- Drives the feed screw of a small paste extruder from its gearmotor, at up to 20 rpm and in both directions.
- Mesh: a 54-tooth aluminium spur wheel, module 1, 20°, on a shaft 42 mm away. Its teeth lie between 16 and 22 mm from the gearbox's face.
- Shaft: 6 mm, ending 21 mm from that face. A flat, 2.5 mm from the axis, runs from 9 mm to the end.
- A fixed plate reaches 7 mm from the gearbox's face, and a circuit board's parts begin at 29 mm.
- The motor's current limit allows 0.6 N m.
- Dry, greased, under a cover. It must come off the shaft for service.
- Two are needed a year.

A 42 mm centre distance with 54 teeth leaves 30 teeth for this gear. The tooth force is 0.6 N m / 15 mm = 40 N. On the wheel's 6 mm face that bends a tooth by about 40 / (6 x 1 x 0.36) = 19 MPa, so strength doesn't choose the material. Brass does well because it cuts cleanly and doesn't gall on the aluminium wheel. The blank is turned and the teeth are hobbed.

The teeth are 7 mm wide and overlap the wheel by 0.5 mm at each side, so a small error along the shaft costs no contact. They are thinned by 0.08 mm for backlash.

Behind them is a hub, 16 mm across and 7 mm long, which starts 1.5 mm off the fixed plate. It is thick enough to bury a 5 mm long M3 set screw that bears on the flat. The bore is 6.02 mm, a sliding fit, so the gear comes off once that screw is loosened.

The part in FreeCAD (millimetres):

```python
"""Pinion. The hub's end lies on z = 0, which is 8.5 mm from the gearbox's face, and z points away from the gearbox."""

import math
import FreeCAD as App
import Part
from FreeCAD import Vector

JOURNAL = 6
HUB_BORE = JOURNAL + 0.02
MODULE = 1
PINION_TEETH = 30
BACKLASH = 0.08
PINION_HUB, PINION_HUB_L, PINION_FACE, PINION_Z = 16, 7, 7, 1.5
SET_SCREW_Z = 5
HUB_CHAMFER = 0.3


def polar(radius, angle):
    return Vector(radius * math.cos(math.radians(angle)), radius * math.sin(math.radians(angle)), 0)


def section(*points):
    """A half section (radius, z), to be revolved about z."""
    corners = [Vector(r, 0, z) for r, z in points]
    return Part.Face(Part.makePolygon(corners + corners[:1]))


def spline(points):
    curve = Part.BSplineCurve()
    curve.interpolate(points)
    return curve.toShape()


def gear_outline(teeth):
    """Involute spur teeth of 20 degrees, with a tooth on +x."""
    pitch = MODULE * teeth / 2
    base, root, tip = pitch * math.cos(math.radians(20)), pitch - 1.25 * MODULE, pitch + MODULE

    def involute(radius):
        angle = math.acos(min(base / radius, 1))
        return math.tan(angle) - angle

    half = (math.pi * MODULE - 2 * BACKLASH) / (4 * pitch) + involute(pitch)
    flank = [(r, math.degrees(half - involute(r))) for r in (root + (tip - root) * k / 4 for k in range(5))]
    step = 360 / teeth
    edges = []
    for at in (k * step for k in range(teeth)):
        edges += [
            spline([polar(r, at - a) for r, a in flank]),
            Part.Arc(polar(tip, at - flank[-1][1]), polar(tip, at), polar(tip, at + flank[-1][1])).toShape(),
            spline([polar(r, at + a) for r, a in reversed(flank)]),
            Part.Arc(polar(root, at + flank[0][1]), polar(root, at + step / 2), polar(root, at + step - flank[0][1])).toShape(),
        ]
    return Part.Face(Part.Wire(edges))


teeth = PINION_TEETH
hub = PINION_HUB
hub_l = PINION_HUB_L
face = PINION_FACE
screw_z = SET_SCREW_Z - PINION_Z

gear = gear_outline(teeth).translated(Vector(0, 0, hub_l)).extrude(Vector(0, 0, face))
foot = [(hub / 2 - HUB_CHAMFER, 0), (hub / 2, HUB_CHAMFER)]
boss = section((0, 0), *foot, (hub / 2, hub_l), (0, hub_l)).revolve(Vector(0, 0, 0), Vector(0, 0, 1), 360)
gear = gear.fuse(boss).removeSplitter()
gear = gear.cut(Part.makeCylinder(HUB_BORE / 2, hub_l + face))
gear = gear.cut(Part.makeCylinder(3 / 2, hub, Vector(0, 0, screw_z), Vector(1, 0, 0)))

result = gear
Part.show(result)
```
